Needed: 100,000 braces a year, two for each folding workbench. One joins the pair of posts under the top, the other the pair of rear legs, and the same part must serve both.

- The tubes stand 524 mm apart between centres. The posts are 22 mm square, the rear legs 25 mm.
- Each tube has two M6 through holes on its centre line, 60 mm apart, at the same heights on both sides.
- The brace lies on the tubes' faces. Between the rear legs 499 mm is free, between the posts 502 mm.
- Two things stand inward from each post. The tilt pivot's M8 bolt and nut reach 14 mm in, 2 mm below the middle between the brace's holes. The tilt lock's bush, 12.7 mm in diameter, reaches 3 mm in, 44 mm below that middle, and so leaves 496 mm at the brace's lower edge.
- It keeps the tubes parallel and in step. With 1,000 N near one end of the top, one tube carries most of the load and the frame twists.
- Garage damp and knocks.

Both pairs share spacing and bolt pattern, so one pressing fits both. It is a web of 544 x 80 mm in 1.2 mm S355 sheet, with four 6.6 mm holes.

A plain sheet would buckle as the frame twists. Flanges 18 mm high along both edges stiffen it. They are 472 mm long and so fit between either pair of tubes. The lower one ends 12 mm short of each post's bush, and the pivot bolts lie between the two flanges. A bead, 4 mm deep and with rounded ends, runs along the middle and bulges away from the tubes, so the web still lies flat on them.

The flanges' ends are where the twist concentrates. Reliefs 7 mm wide with rounded corners let the bends end there without a notch that could start a crack.

At this number a compound die pierces and blanks, and one stroke of a forming die sinks the bead and raises the flanges. Powder coat follows.

The part in OpenSCAD (millimetres):

```openscad
// Cross member.

$fn = 96;

M6_HOLE = 6.6;
LEG_X = 262;
SHEET = 1.2;
BEND_R = 1.5;
RELIEF = 3;
CORNER_R = 3;
CROSS_L = 544;
CROSS_H = 80;
CROSS_BOLTS = 60;
FLANGE_L = 472;
FLANGE_H = 18;
CROSS_RELIEF = 7; // bend relief, round-ended since the frame twists here under a load on one side
BEAD_L = 476;
BEAD_H = 4;
BEAD_R = 4;
BEAD_HALVES = [11, 18, 22]; // half widths of its crown, foot and land

EPS = 0.05;

land = BEAD_HALVES[2];

function arc(centre, r, from, to, steps = 12) = [
    for (i = [0 : steps])
        let (a = from + (to - from) * i / steps)
            centre + r * [cos(a), sin(a)]
];

module rounded_rect(size, r) {
    offset(r = r) offset(delta = -r) square(size, center = true);
}

module cross_member_web() {
    linear_extrude(SHEET)
        difference() {
            rounded_rect([CROSS_L, CROSS_H], CORNER_R);

            for (x = [-1, 1], y = [-1, 1])
                translate([x * (FLANGE_L + CROSS_RELIEF) / 2, y * CROSS_H / 2])
                    rounded_rect([CROSS_RELIEF, 2 * (SHEET + BEND_R + CORNER_R)], CORNER_R);

            for (y = [-1, 1])
                translate([0, y * CROSS_H / 2])
                    square([FLANGE_L + RELIEF, 2 * (SHEET + BEND_R)], center = true);

            for (x = [-1, 1], y = [-1, 1])
                translate([x * LEG_X, y * CROSS_BOLTS / 2])
                    circle(d = M6_HOLE);
        }
}

// rectangle standing on y = 0, with its two lower corners rounded
module trough(width, height, r) {
    hull() {
        for (side = [-1, 1])
            translate([side * (width / 2 - r), r])
                circle(r);
        translate([-width / 2, r])
            square([width, height - r]);
    }
}

module channel() {
    translate([-FLANGE_L / 2, 0, 0])
        rotate([90, 0, 90])
            linear_extrude(FLANGE_L)
                difference() {
                    trough(CROSS_H, FLANGE_H, BEND_R + SHEET);
                    translate([0, SHEET])
                        trough(CROSS_H - 2 * SHEET, FLANGE_H, BEND_R);
                }
}

module bead_section() {
    crown = BEAD_HALVES[0];
    foot = BEAD_HALVES[1];
    slope = atan2(BEAD_H, foot - crown);
    setback = (BEAD_R + SHEET / 2) * tan(slope / 2);
    inner = BEAD_R;
    outer = BEAD_R + SHEET;
    // centres of the bends at the crown and at the foot
    c = [crown - setback, SHEET - BEAD_H + BEAD_R];
    f = [foot + setback, -BEAD_R];

    // the land runs slightly into the surrounding sheet
    polygon(concat(
        [[0, SHEET - BEAD_H]],
        arc(c, inner, -90, -90 + slope),
        arc(f, outer, 90 + slope, 90),
        [[land + EPS, SHEET], [land + EPS, 0]],
        arc(f, inner, 90, 90 + slope),
        arc(c, outer, -90 + slope, -90),
        [[0, -BEAD_H]]
    ));
}

module bead() {
    for (turn = [0, 180])
        rotate([0, 0, turn]) {
            // straight
            translate([-BEAD_L / 2, 0, 0])
                rotate([90, 0, 90])
                    linear_extrude(BEAD_L)
                        bead_section();
            // end
            translate([BEAD_L / 2, 0, 0])
                rotate([0, 0, -90])
                    rotate_extrude(angle = 180)
                        bead_section();
        }
}

module bead_slot() {
    translate([0, 0, -EPS])
        linear_extrude(SHEET + 2 * EPS)
            hull()
                for (x = [-1, 1])
                    translate([x * BEAD_L / 2, 0])
                        circle(land);
}

module member() {
    difference() {
        union() {
            cross_member_web();
            channel();
        }
        bead_slot();
    }
    bead();
}

member();
```
